- Back brace of the lift frame in a SCARA robot's outer arm: it ties the frame's top plate to its deck.
- Datum: the deck's rear side, the arm's middle plane, and the deck's underside as height 0.
- Deck: M5 threads at ±34 mm, height 11. It stands on two rails, 36 to 46 mm from the middle plane, which run on under this part at height 0. Top plate, flush with the deck's rear side: M4 threads at ±24, height 248.
- The top plate pulls forward and back with up to 100 N.
- Behind stands the lift motor, 60 mm square, up to height 139. It slides to within 12 mm of the deck's rear side, and its mounting plate, which reaches up to height 5, to within 10 mm. Two M5 screws in this part, at ±23 and height 8.5, push the motor back with 60 N each to tension a belt; they are turned from the front, through 6 mm holes in the deck.
- Also carried on the rear: a circuit board, four M3 at ±32, heights 150 and 188; a panel's leg, M4 at ±30, height 202.
- Covers leave 54 mm each side at the foot, 45 at the top.
- 500 a year.

Everything here is a flat plate with holes, so its outline and its opening are laser cut from 5052 sheet. The screw holes, 2.5 to 5.5 mm wide, are too small to laser cut well in this thickness, so they are drilled and then tapped or countersunk; no face needs milling.

The thickness is 8 mm. That gives the M5 tensioning screws 8 mm of thread, and leaves 4 mm to the motor at its nearest, and 2 mm to the motor's mounting plate. Ordinary M5 heads are 5 mm high and would stand right at the motor's corners, so the foot screws are countersunk. The upper screws are above the motor and can have normal heads.

The plate tapers from 93 mm at the foot, the width of the deck, to 76 mm at the top, and is 252.5 mm high. An opening of 48 × 104 mm lies in its lower middle. At that opening's lower edge, 100 N from the top plate bends the plate with 100 × 217 mm = 21.7 N m. The 43 mm of metal left there has 458 mm³ and sees 47 MPa, even if the guide rods gave no help.

The foot ends at height 0.5, clear of the rails. A laser-cut edge can come out 0.2 mm low, and the countersunk screws allow no shift, so a foot that ended at height 0 would hold the deck off its seat. Here such an edge still clears the rails by 0.3 mm.

The part in CadQuery (millimetres):

```python
"""Upright, seen from behind: x to the right, y up, z backward from the deck's rear side. The deck's underside is at y = 63."""

import cadquery as cq

CLEAR = {4: 4.5, 5: 5.5}
SINK_M5 = 11.3

MOTOR_FLANGE = 7
PANEL_TOP = 284
RAIL_TOP = 63
MOTOR_PLATE = (64, 94, 5)
DECK_W = 93
UPRIGHT_T, UPRIGHT_TOP, UPRIGHT_TOP_W, UPRIGHT_FOOT_Y, UPRIGHT_HEAD = 8, 315, 76, 34, (24, 311)
UPRIGHT_GAP = 0.5  # from the rails to the foot's edge, so that the foot cannot hold the deck off them
JACK_Y = 23
JACK_Z = MOTOR_PLATE[2] + MOTOR_FLANGE / 2
BOARD_Z = 232
BOARD_BOLTS = [(x, y) for x in (32, -32) for y in (19, -19)]
PANEL_LEG_SCREW = (30, PANEL_TOP - 19)
UPRIGHT_FOOT_HOLES = [(s * UPRIGHT_FOOT_Y, RAIL_TOP + 11) for s in (1, -1)]  # the lift motor slides up to their heads
UPRIGHT_JACK_TAPS = [(s * JACK_Y, RAIL_TOP + JACK_Z) for s in (1, -1)]
UPRIGHT_HEAD_HOLES = [(s * UPRIGHT_HEAD[0], UPRIGHT_HEAD[1]) for s in (1, -1)]
UPRIGHT_PANEL_TAPS = [(s * PANEL_LEG_SCREW[0], PANEL_LEG_SCREW[1]) for s in (1, -1)]
UPRIGHT_BOARD_TAPS = [(x, BOARD_Z + y) for x, y in BOARD_BOLTS]


def upright_blank():
    window = cq.Workplane("XY").center(0, 146).rect(48, 104).extrude(UPRIGHT_T).edges("|Z").fillet(12)
    return (
        cq.Workplane("XY")
        .polyline([
            (-DECK_W / 2, RAIL_TOP + UPRIGHT_GAP),
            (DECK_W / 2, RAIL_TOP + UPRIGHT_GAP),
            (UPRIGHT_TOP_W / 2, UPRIGHT_TOP + 1),
            (-UPRIGHT_TOP_W / 2, UPRIGHT_TOP + 1),
        ])
        .close()
        .extrude(UPRIGHT_T)
        .edges("|Z")
        .fillet(3)
        .cut(window)
    )


upright = (
    upright_blank()
    .faces(">Z")
    .workplane(origin=(0, 0, UPRIGHT_T))
    .pushPoints(UPRIGHT_FOOT_HOLES)
    .cskHole(CLEAR[5], SINK_M5, 90)
    .pushPoints(UPRIGHT_JACK_TAPS)
    .hole(5)
    .pushPoints(UPRIGHT_HEAD_HOLES)
    .hole(CLEAR[4])
    .pushPoints(UPRIGHT_PANEL_TAPS)
    .hole(4)
    .pushPoints(UPRIGHT_BOARD_TAPS)
    .hole(3)
)

result = upright
```
